A 6 kg camera turns on a motor below it and is steadied above by this idle pivot. Heights are from the camera's top. A dovetail rib runs there from front to back, rising from a plinth at 8 mm to 14.7 mm. Its flanks stand at 60 degrees; it is 9.6 mm wide at its foot and 16.5 mm near its crest. On the turning axis, an arm over the camera holds an 8 x 16 x 5 mm ball bearing between 39 and 44 mm. Under the bearing the arm reaches down to 29 mm, round a 13.5 mm hole. The camera must slide out backward without tools while the pivot stays in the arm, and its height may vary by 1 mm either way. With the axis level, the bearing carries 32 N. Make 150 a year.

A shoe below and a stem above do both jobs. The shoe is 30 mm across and 13 mm high, with a dovetail slot 7 mm deep that matches the rib. An M4 thread from the side takes a thumb screw, which draws the flanks together. Once it is slack, the rib slides out.

The stem steps down to 10 mm and ends in a 7.98 mm journal, 7 mm long. The bearing is 5 mm wide, so between the shoulder and a knob screwed into the top the stem can move 1 mm each way. The knob's M5 thread is 11.5 mm deep and leaves 1.5 mm of wall in the journal. It also keeps the pivot from falling out when the camera is away.

Stress is low: 32 N × 16.5 mm / 98 mm³ = 5 MPa at the stem's foot. So 6061 is enough, turned in one piece, with the slot cut by a dovetail cutter.

The part in FreeCAD (millimetres):

```python
"""Top pivot."""

import math
import FreeCAD as App
import Part
from FreeCAD import Vector

DOWN = Vector(0, 0, -1)
RIGHT = Vector(1, 0, 0)
UNC = 9.525  # 3/8-16 UNC tripod thread, ISO 1222
PITCH = {2: 0.4, 3: 0.5, 4: 0.7, 5: 0.8, 6: 1, UNC: 1.5875, 12: 1, 25: 1}
DRILL_POINT = 140
BEARING_688 = (8, 16, 5)

CAMERA_Z = 385
TOP_ARM_Z = 499
TOP_ARM_T = 15
CAMERA = (250, 175, 170)
CAMERA_TOP = CAMERA_Z + CAMERA[2] / 2
SHOE_DOVETAIL = (18, 7)
DOVETAIL_ANGLE = 60
PLINTH = (20, 40, 8)
SHOE_R, SHOE_ROOF = 15, PLINTH[2] + SHOE_DOVETAIL[1]
PIVOT_FLOAT = 1  # each way: the stem slides in its bearing and follows the camera's height
PIVOT_H = TOP_ARM_Z + TOP_ARM_T - CAMERA_TOP + PIVOT_FLOAT
PIVOT_SHOULDER = PIVOT_H - BEARING_688[2] - 2 * PIVOT_FLOAT
# x, z and the corner's edge: a fillet's radius, or a chamfer's length below zero
PIVOT_PROFILE = [(0, PLINTH[2]), (SHOE_R, PLINTH[2], -0.5), (SHOE_R, 21, 2), (8, 21, 1), (8, 25, -1), (5, 25, 0.5), (5, PIVOT_SHOULDER, -0.3),
                 (3.99, PIVOT_SHOULDER), (3.99, PIVOT_H, -0.3), (0, PIVOT_H)]


def figure(points):
    """A face in the XZ plane; corners with a fillet or chamfer are square."""
    corners = [Vector(p[0], 0, p[1]) for p in points]
    edges, first, last = [], None, None
    for i, p in enumerate(points):
        corner = corners[i]
        start = end = corner
        if len(p) == 3:
            size = abs(p[2])
            before = corners[i - 1] - corner
            after = corners[(i + 1) % len(corners)] - corner
            start = corner + before * (size / before.Length)
            end = corner + after * (size / after.Length)
        if last is None:
            first = start
        else:
            edges.append(Part.LineSegment(last, start).toShape())
        if len(p) == 3:
            if p[2] > 0:
                centre = start + end - corner
                middle = centre + (corner - centre) * (1 / math.sqrt(2))
                edges.append(Part.Arc(start, middle, end).toShape())
            else:
                edges.append(Part.LineSegment(start, end).toShape())
        last = end
    edges.append(Part.LineSegment(last, first).toShape())
    return Part.Face(Part.Wire(edges))


def mirrored(points):
    return [(-x, z) for x, z in reversed(points)]


def drill(shape, d, place, way, depth, through=False):
    """Cut a tapped hole that enters at place and runs along way."""
    shape = shape.cut(Part.makeCylinder(d / 2, depth + 1, place - way, way))
    if not through:
        core, reach = d - PITCH[d], depth + 2 * PITCH[d]
        shape = shape.cut(Part.makeCylinder(core / 2, reach, place, way))
        point = core / 2 / math.tan(math.radians(DRILL_POINT / 2))
        shape = shape.cut(Part.makeCone(core / 2, 0, point, place + way * reach, way))
    return shape


def flank(dovetail, height):
    """Half a dovetail's width at that height over the floor of its slot."""
    return dovetail[0] / 2 - height / math.tan(math.radians(DOVETAIL_ANGLE))


def dovetail_slot(dovetail, roof):
    depth, jaw = dovetail[1], flank(dovetail, dovetail[1] - 1)
    side = [(flank(dovetail, 0), roof), (jaw, roof - depth + 1), (jaw, roof - depth)]
    return figure(side + mirrored(side))


pivot = figure(PIVOT_PROFILE).revolve(Vector(0, 0, 0), Vector(0, 0, 1), 360)

slot = dovetail_slot(SHOE_DOVETAIL, SHOE_ROOF)
slot.translate(Vector(0, -SHOE_R - 1, 0))
pivot = pivot.cut(slot.extrude(Vector(0, 2 * SHOE_R + 2, 0)))

pivot = drill(pivot, 5, Vector(0, 0, PIVOT_H), DOWN, 11.5)
pivot = drill(pivot, 4, Vector(-SHOE_R, 0, SHOE_ROOF - SHOE_DOVETAIL[1] / 2), RIGHT, 10, True)

result = pivot
Part.show(result)
```
